This is the sliding half of a robot's base stop. A tooth on the turning gear strikes it, and it runs up to 18° along a curved track into one of two urethane buffers.

Measure from the joint's axis and the track's floor, z = 0. The aluminium track has its outer wall at radius 77 and a lip over it at z = 19.5, from radius 72 outwards. Inwards it is open, but two screw heads reach out to radius 58. The buffers' flat, parallel faces stand 37.4 mm apart when free, and the piece must sit between them without play. The striking tooth has radial flanks 8° apart, spans radii 57.5 to 70.5 and reaches down to z = 20.5; the block that carries it begins at z = 27.5. Contact must start 172° from mid-travel on both sides. Peak force is 12 kN. The track is greased. Quantity: 400 a year.

The piece has to slide freely, yet not tip when it is struck above its track. The blow acts at about z = 23.4 and the buffer pushes back at about 9.7, so 12 kN tips it with 12 × 13.7 = 164 N m. The lip must hold that, so the body reaches out to radius 76.8, which puts 4.8 mm of it under the lip. It is 19.3 mm high, for 0.2 mm of play.

A length of 38 mm squeezes the buffers by 0.3 mm each and takes up the play. The inner face, at radius 58.2, just clears the screw heads. Corners have 3 mm radii.

The tooth stands 7 mm above the body, 8° wide with radial flanks, and ends at radius 70.5 to pass inside the lip. At its root the bending stress is 12,000 × 4.1 / (12.3 × 9² / 6) = about 300 MPa. That calls for steel: 42CrMo4, milled from pre-hardened bar, so no heat treatment follows, and zinc plated.

The model, in OpenSCAD:

```openscad
// Stop dog. It slides, greased, under a lip of the base between two buffers. J1's tooth drives it into one of them, which takes up the stretched arm's full speed
// in about 20 mm and 12 kN; both teeth bear over 30 kN.

$fn = 360;

COLUMN_R = 85;
STOP_R = 64;
STOP_WIDTH = 13;  // of the block, and of the sleeve on its tooth
STRIKER_ANGLE = 8;  // J1's bare tooth, and the like one on the dog that it strikes
STRIKER_HEIGHT = 7;
STRIKER_ROOT = 1;
DOG_LENGTH = 38;
DOG_CORNER = 3;
DOG_PLAY = 0.2;
DOG_TRACK_R = 77;
DOG_TRACK_HEIGHT = 19.5;
DOG_INSIDE = 58;
DOG_HEIGHT = DOG_TRACK_HEIGHT - DOG_PLAY;
DOG_TOOTH_X = STOP_R + STOP_WIDTH / 2;


// Leaves, above z = 0, a tooth about +X with radial flanks and round roots.
module cut_striker() {
    for (side = [1, -1])
        rotate([0, 0, side * STRIKER_ANGLE / 2])
            rotate([90, 0, 90])
                linear_extrude(height = COLUMN_R)
                    translate([side * 20, STRIKER_HEIGHT])
                        offset(r = STRIKER_ROOT)
                            square([40 - 2 * STRIKER_ROOT, 2 * (STRIKER_HEIGHT - STRIKER_ROOT)], center = true);
}

module dog_outline() {
    offset(r = DOG_CORNER)
        offset(delta = -DOG_CORNER)
            intersection() {
                difference() {
                    circle(r = DOG_TRACK_R - DOG_PLAY);
                    circle(r = DOG_INSIDE + DOG_PLAY);
                }
                translate([0, -DOG_LENGTH / 2])
                    square([COLUMN_R, DOG_LENGTH]);
            }
}

difference() {
    linear_extrude(height = DOG_HEIGHT + STRIKER_HEIGHT)
        dog_outline();
    translate([0, 0, DOG_HEIGHT]) {
        cut_striker();
        translate([DOG_TOOTH_X, -DOG_LENGTH / 2, 0])
            cube([DOG_LENGTH, DOG_LENGTH, 2 * STRIKER_HEIGHT]);
    }
}
```
